Steam condenses on the inner face of a food cabinet's lower door and runs down it while the door is shut. Something fixed must catch it and lead it to a removable pan below. The datum is the cabinet's front wall under the door, its centreline, and the base deck.

- The door's inner face hangs 11 mm in front of the wall when shut. Its lower edge is 42 mm above the deck.
- A seal's channel on the wall begins 43 mm above the deck.
- Side panels stand 636 mm apart.
- The deck has a 10 mm hole, 69 mm right of the centreline and 10 mm in front of the wall; the pan is under it.
- No water may get behind the piece or leak from its corners.
- Wiped out daily with detergent.
- 2,000 a year.

The piece is a shallow gutter that lies on the deck, 634 mm long, so it fits between the side panels with 1 mm at each end. It reaches 20 mm out from the wall. The drip line at 11 mm then falls well inside its front edge.

The front and end walls are only 12 mm high. That leaves 30 mm below the door for a cloth. The rear wall stands 34 mm high, against the cabinet's front, where it is welded. It ends 9 mm under the seal's channel, so water that runs down the wall is also caught.

I use 0.91 mm stainless 304, laser-cut and folded. The walls meet at the corners with a gap of only 0.1 mm, so the weld has to fill just a square relief, under 2 mm wide, at the foot of each.

The outlet is a 6 mm hole above the deck's 10 mm one. The smaller hole on top lets drops fall through clear of the lower edge.

The model, in FreeCAD:

```python
"""Drip trough, in its place in the cabinet: z = 0 is the floor that the castors stand on, the deck is at z = DECK, and the wall's face is at y = SKIN, with the front towards -y."""

import math

import FreeCAD as App
import Part
from FreeCAD import Vector

SKIN = 0.91
HEAVY = 1.9
PAD = 4.76
CORNER_GAP = 0.1
CASTOR_H = 155.5
DECK = CASTOR_H + PAD + HEAVY
W = 700
JAMB = 32
DOOR_W = W - 2 * JAMB
TROUGH_D, TROUGH_LIP, TROUGH_H = 19, 12, 34
PAN_X = 69


def strip(across, w, left, right, length, t=SKIN):
    """A bent strip that runs along an axis, with a lip of its own height on each side."""
    x, r = w / 2, 2 * t
    up = Vector(0, 0, 1)
    along = across.cross(up)
    outer, inner = r * math.sqrt(0.5), (r - t) * math.sqrt(0.5)

    def at(u, v):
        return across * u + up * v - along * (length / 2)

    section = [
        Part.LineSegment(at(-x, left), at(-x, r)),
        Part.Arc(at(-x, r), at(-x + r - outer, r - outer), at(-x + r, 0)),
        Part.LineSegment(at(-x + r, 0), at(x - r, 0)),
        Part.Arc(at(x - r, 0), at(x - r + outer, r - outer), at(x, r)),
        Part.LineSegment(at(x, r), at(x, right)),
        Part.LineSegment(at(x, right), at(x - t, right)),
        Part.LineSegment(at(x - t, right), at(x - t, r)),
        Part.Arc(at(x - t, r), at(x - r + inner, r - inner), at(x - r, t)),
        Part.LineSegment(at(x - r, t), at(-x + r, t)),
        Part.Arc(at(-x + r, t), at(-x + r - inner, r - inner), at(-x + t, r)),
        Part.LineSegment(at(-x + t, r), at(-x + t, left)),
        Part.LineSegment(at(-x + t, left), at(-x, left)),
    ]
    wire = Part.Wire([edge.toShape() for edge in section])
    return Part.Face(wire).extrude(along * length)


def tight_tray(front, back, ends, w, length, t=SKIN):
    """A pan from its two sections. Its walls meet at the corners, to be welded, above a square relief."""
    gap = 2 * (t + CORNER_GAP)
    sides = strip(Vector(0, 1, 0), length, front, back, w - gap, t)
    caps = strip(Vector(1, 0, 0), w, ends, ends, length - gap, t)
    span = w + length
    for x in (-w / 2, w / 2):
        sides = sides.cut(Part.makeBox(4 * t, span, 4 * t, Vector(x - 2 * t, -span / 2, -2 * t)))
    for y in (-length / 2, length / 2):
        caps = caps.cut(Part.makeBox(span, 4 * t, 4 * t, Vector(-span / 2, y - 2 * t, -2 * t)))
    return sides.fuse(caps).removeSplitter()


length, width = DOOR_W - 2, TROUGH_D + SKIN
middle = Vector(0, SKIN - width / 2, DECK)
trough = (
    tight_tray(TROUGH_LIP, TROUGH_H, TROUGH_LIP, length, width)
    .cut(Part.makeCylinder(6 / 2, 6, Vector(PAN_X, 0, -3)))
    .translated(middle)
)

result = trough
Part.show(result)
```
